Design the top half of a selfie stick's control housing, 35.6 mm wide and 84.5 mm long. Heights are from the pole's axis, lengths from the front end. The lower half meets it at 13.2 mm and has screw bosses 7.0 mm high, 11.2 mm either side, at 11 and 47 mm. A 15.9 mm steel tube runs through on the axis. Three cells of 10.5 × 44.5 mm lie side by side above it, each sprung with about 5.5 N, on contacts that clip over 1.1 mm walls 18.9 mm high. A flat door closes them at 20.8 mm, back to 55 mm; two 4 mm tabs, 5.2 mm either side, hold its rear edge under the button panel, and a 7 mm catch hooks under the front wall at 13.2 mm. Behind lies a circuit board, its top at 11.6 mm, with switches under a 12.5 mm button at 67.5 mm and two 7.5 mm buttons at 77.5 mm, 10.8 mm either side. Two 2 mm tapping screws hold the board from below: seen from behind, one 12.4 mm to the right at 69 mm, the other 6.5 mm to the left at 59.8 mm. A foam grip of 15.5 mm radius follows. It may be dropped from 1 m; 100,000 a year.

Cells go in from above and the board from below, so one ABS moulding can do both without slides: the cavity forms panel and cell bay, the core forms the board's room.

The bay is 48.8 mm long, which leaves room for contacts and springs. Its floor is 1.1 mm thick with its underside at 9.0 mm, about 1 mm clear of the tube. Two 1.4 mm ribs reach down and straddle the tube, so the shell is located on it.

The four screws sit in wells under the cells. Their heads end below the 10.1 mm floor, so the cells lie flat and the screws stay out of sight.

The button panel is 1.5 mm thick and falls at 13° from 22.3 mm at its ridge to 16.0 mm at the rear, almost level with the foam. The button holes have 0.2 mm of play all round. A small rib beside each hole keys its button, and two bosses under the panel carry the board.

The part in build123d (millimetres):

```python
"""Upper shell. z is the height from the pole's axis; the front end is at y = -39, and lengths from it run toward -y."""

from math import radians, tan
from build123d import *

DRAFT = 0.6  # degrees, on moulded walls
PILOT = 1.6  # hole for a 2 mm tapping screw
SCREW_HOLE = 2.3
SCREW_WELL = 4.2  # room for its head
SCREW_L = 6
TUBE_D = [25.4 * n / 16 for n in (10, 9, 8, 7, 6)]
GRIP_FRONT = -123.5
CASE_W, CASE_FAR, CASE_NEAR = 35.6, -39, GRIP_FRONT
CASE_FAR_R, CASE_NEAR_R, CASE_WALL = 2.5, 6, 1.3
PANEL_FILLET, BAY_FILLET = 0.7, 0.5  # inside corners
SEAM_Z = 13.2
RIDGE_Y, RIDGE_Z, PANEL_SLOPE, PANEL_T, PANEL_FROM = -96, 22.3, 13, 1.5, -94.4
DOOR_Z = 20.8
DOOR_TAB_X = 5.2
DOOR_TAB_W = 4
DOOR_PLAY = 0.15
NAIL_NOTCH_W, NAIL_NOTCH_H = 9, 0.9
CELL_D = 10.3
CELL_PITCH = 10.5
CELL_Z = 15.25
BAY_FAR, BAY_NEAR, BAY_WALL, BAY_WALL_Z, BAY_R = -43.7, -92.5, 1.1, 18.9, 5.35
CASE_SCREWS = [(x, y) for x in (-11.2, 11.2) for y in (-50, -86)]  # under the cells
CASE_SCREW_Z, CASE_BOSS_Z = 8.2, 7
SADDLES, SADDLE_W, SADDLE_T, SADDLE_GAP = (-55, -81), 19, 1.4, 0.4  # ribs round the outer tube
TUBE_SEAT_D = TUBE_D[0] + 0.06
DIVIDER_W = 3
DIVIDER_T = 0.7
BAY_LEAN = 0.05  # of each end wall, by its draft
SHUTTER_AT, SHUTTER_D = (0, -106.5), 12.5
TURN_X, TURN_Y, TURN_D = 10.8, -116.5, 7.5
BUTTON_LIP = 0.8
BUTTON_PLAY = 0.2
FORK_L = 1.2
BUTTON_KEY_W = 1
BUTTON_KEY_H = 1.9
BOARD_Z = 10.6
BOARD_T = 1
BOARD_SCREWS = [(12.4, -108), (-6.5, -98.8)]
BOARD_TOP = BOARD_Z + BOARD_T


def level(z):
    """A sketch plane in x and y."""
    return Plane.XY.offset(z)


def front(y):
    """A sketch plane in x and z; it faces -y."""
    return Plane.XZ.offset(-y)


def side(x):
    """A sketch plane in y and z."""
    return Plane.YZ.offset(x)


def drafted(sketch, amount, angle=DRAFT):
    """Extrudes a sketch with draft: the material narrows away from the sketch."""
    solids = []
    for face in sketch.faces():
        way = face.normal_at() * (1 if amount > 0 else -1)
        prism = Solid.extrude(face, way * abs(amount))
        walls = [f for f in prism.faces() if abs(f.normal_at().dot(way)) < 0.01]
        solids.append(prism.draft(walls, Plane(face.center(), z_dir=way), angle))
    return solids


def slab(plane, u0, u1, v0, v1, r=0):
    """A rectangle between limits, with round corners."""
    with BuildSketch(plane) as sketch:
        with Locations(((u0 + u1) / 2, (v0 + v1) / 2)):
            RectangleRounded(abs(u1 - u0), abs(v1 - v0), r) if r else Rectangle(abs(u1 - u0), abs(v1 - v0))
    return sketch.sketch


def discs(plane, d, places=((0, 0),)):
    with BuildSketch(plane) as sketch:
        with Locations(*places):
            Circle(d / 2)
    return sketch.sketch


def outline(plane, points, radii=None):
    """A polygon; radii round its corners in turn."""
    area = sum(a[0] * b[1] - b[0] * a[1] for a, b in zip(points, [*points[1:], points[0]]))
    with BuildSketch(plane) as sketch:
        Polygon(*(points if area > 0 else points[::-1]), align=None)
        for point, r in zip(points, radii or ()):
            if r:
                fillet(sketch.vertices().sort_by_distance((*point, 0))[0], r)
    return sketch.sketch


def case_plan(z, inset=0):
    half, far, near = CASE_W / 2 - inset, CASE_FAR - inset, CASE_NEAR + inset
    return outline(level(z), [(half, far), (-half, far), (-half, near), (half, near)], [CASE_FAR_R - inset] * 2 + [CASE_NEAR_R - inset] * 2)


def panel_z(y):
    return RIDGE_Z + (y - RIDGE_Y) * tan(radians(PANEL_SLOPE))


def under_panel(depth):
    """All that lies deeper than depth under the ridge and the sloping button panel."""
    end = CASE_NEAR - 5
    with BuildPart() as part:
        extrude(outline(side(0), [(0, 0), (0, RIDGE_Z - depth), (RIDGE_Y, RIDGE_Z - depth), (end, panel_z(end) - depth), (end, 0)]), CASE_W, both=True)
    return part.part


def bay(grow=0):
    """The room of the three cells: a flat floor with round sides, open upward."""
    half, floor, r = CELL_PITCH + BAY_R + grow, CELL_Z - CELL_D / 2 - grow, BAY_R + grow
    top = half + (DOOR_Z - floor) * tan(radians(DRAFT))
    with BuildPart() as part:
        extrude(outline(front(CASE_FAR), [(-half, floor), (half, floor), (top, DOOR_Z), (-top, DOOR_Z)], [r, r, 0, 0]), CASE_FAR - CASE_NEAR)
        add(drafted(slab(level(DOOR_Z), -CASE_W, CASE_W, BAY_FAR + grow, BAY_NEAR - grow), -DOOR_Z), mode=Mode.INTERSECT)
    return part.part


def board_room():
    with BuildPart() as part:
        add(drafted(case_plan(SEAM_Z, CASE_WALL), RIDGE_Z - SEAM_Z))
        add(under_panel(PANEL_T), mode=Mode.INTERSECT)
        behind_ridge = split(part.part, front(RIDGE_Y + 0.5), Keep.BOTTOM, Mode.PRIVATE)
        top = [e for e in part.edges() if e.bounding_box().min.Z > SEAM_Z + 1]
        fillet([e for e in top if (e.center() - Vector(0, RIDGE_Y, RIDGE_Z - PANEL_T)).length > 1], PANEL_FILLET)
        add(behind_ridge)  # square under the door's tabs, where the mould's halves shut
        split(bisect_by=front(BAY_NEAR - BAY_WALL / 2), keep=Keep.TOP)
    return part.part


def board_bosses():
    """The board's bosses, a key for each button and a guide outside each of the door's tabs"""
    with BuildPart() as part:
        add(drafted(discs(level(BOARD_TOP), SCREW_WELL, BOARD_SCREWS), RIDGE_Z - BOARD_TOP, -DRAFT))
        for (x, y), d in zip(BUTTONS, (SHUTTER_D, TURN_D, TURN_D)):
            near, far = y + d / 2 + BUTTON_PLAY + 0.4, y + d / 2 + BUTTON_LIP + FORK_L + 0.4
            add(drafted(slab(level(panel_z(near) - PANEL_T - BUTTON_KEY_H), x - BUTTON_KEY_W / 2, x + BUTTON_KEY_W / 2, near, far), 2 * BUTTON_KEY_H, -DRAFT))
        for s in (-1, 1):
            x = s * (DOOR_TAB_X + DOOR_TAB_W / 2 + DOOR_PLAY)
            add(drafted(slab(level(BAY_WALL_Z + 0.6), x, x + s, PANEL_FROM - 0.3, PANEL_FROM - 3.4), PANEL_T + 1, -DRAFT))
        add(under_panel(PANEL_T / 2), mode=Mode.INTERSECT)
    return part.part


BUTTONS = [SHUTTER_AT, (-TURN_X, TURN_Y), (TURN_X, TURN_Y)]

floor = CELL_Z - CELL_D / 2
far_wall = CASE_FAR - CASE_WALL
with BuildPart() as part:
    add(drafted(case_plan(SEAM_Z), RIDGE_Z - SEAM_Z))
    add(under_panel(0), mode=Mode.INTERSECT)
    fillet([e for e in part.edges() if e.center().Y < RIDGE_Y - 1 and e.bounding_box().min.Z > SEAM_Z + 1], 0.7)
    add(board_room(), mode=Mode.SUBTRACT)
    with BuildPart():
        add(bay(BAY_WALL))
        Box(CASE_W - 2 * CASE_WALL - 0.3, -2 * CASE_NEAR, 2 * DOOR_Z, mode=Mode.INTERSECT)
    extrude(slab(level(DOOR_Z), -CASE_W, CASE_W, 0, PANEL_FROM), 5, mode=Mode.SUBTRACT)
    add(drafted(discs(level(floor), SCREW_WELL + 2.2, CASE_SCREWS), CASE_BOSS_Z - floor))
    for y in SADDLES:
        add(drafted(slab(level(floor - 0.5), -SADDLE_W / 2, SADDLE_W / 2, y - SADDLE_T / 2, y + SADDLE_T / 2), SADDLE_GAP + 0.5 - floor))
    extrude(discs(front(0), TUBE_SEAT_D), -CASE_NEAR, mode=Mode.SUBTRACT)
    with BuildPart(mode=Mode.SUBTRACT) as room:
        add(bay())
        fillet([e for e in room.edges() if e.center().Z < DOOR_Z - 1 and e.bounding_box().size.Y < 1], BAY_FILLET)
    # the two low walls that the contacts straddle
    half = CELL_PITCH + BAY_R
    add(drafted(slab(level(DOOR_Z), -half, half, far_wall, PANEL_FROM), BAY_WALL_Z - DOOR_Z), mode=Mode.SUBTRACT)
    add(drafted(slab(level(DOOR_Z), -half, half, far_wall, BAY_FAR + BAY_WALL - 2 * BAY_LEAN), SEAM_Z - DOOR_Z), mode=Mode.SUBTRACT)
    for x in (-CELL_PITCH / 2, CELL_PITCH / 2):
        extrude(outline(front(BAY_FAR - 11), [(x - 1.2, floor), (x + 1.2, floor), (x + 0.45, floor + 1.6), (x - 0.45, floor + 1.6)]), BAY_FAR - BAY_NEAR - 22)
    add(drafted(discs(level(CELL_Z), SCREW_WELL + 0.1, CASE_SCREWS), CASE_SCREW_Z - CELL_Z), mode=Mode.SUBTRACT)
    extrude(discs(level(CASE_SCREW_Z), SCREW_HOLE, CASE_SCREWS), -3, mode=Mode.SUBTRACT)
    for s, wall in ((1, BAY_FAR), (-1, BAY_NEAR)):  # a rib parts bridge and terminal
        x = s * CELL_PITCH / 2
        add(drafted(slab(level(floor - 0.3), x - DIVIDER_W / 2, x + DIVIDER_W / 2, wall + s * 0.3, wall - s * DIVIDER_T), BAY_WALL_Z - floor + 0.3))
    # a fingernail lifts the door here; the chamfered sill leads its catch in
    sill, inside = DOOR_Z - NAIL_NOTCH_H, far_wall - 0.3
    notch = [(inside, SEAM_Z + 0.5), (far_wall - 0.1, SEAM_Z + 0.5), (far_wall + 0.1, sill - 1.6), (CASE_FAR - 0.4, sill), (0, sill), (0, DOOR_Z), (inside, DOOR_Z)]
    with BuildPart(mode=Mode.SUBTRACT):
        extrude(outline(side(0), notch), NAIL_NOTCH_W, both=True)
        add(drafted(slab(level(DOOR_Z), -NAIL_NOTCH_W / 2, NAIL_NOTCH_W / 2, 0, BAY_FAR), SEAM_Z - DOOR_Z), mode=Mode.INTERSECT)
    add(board_bosses())
    add(drafted(discs(level(BOARD_TOP), PILOT, BOARD_SCREWS), SCREW_L - BOARD_T + 0.7), mode=Mode.SUBTRACT)
    extrude(discs(level(SEAM_Z), SHUTTER_D + 2 * BUTTON_PLAY, [SHUTTER_AT]), RIDGE_Z, mode=Mode.SUBTRACT)
    extrude(discs(level(SEAM_Z), TURN_D + 2 * BUTTON_PLAY, [(-TURN_X, TURN_Y), (TURN_X, TURN_Y)]), RIDGE_Z, mode=Mode.SUBTRACT)

result = part.part
```
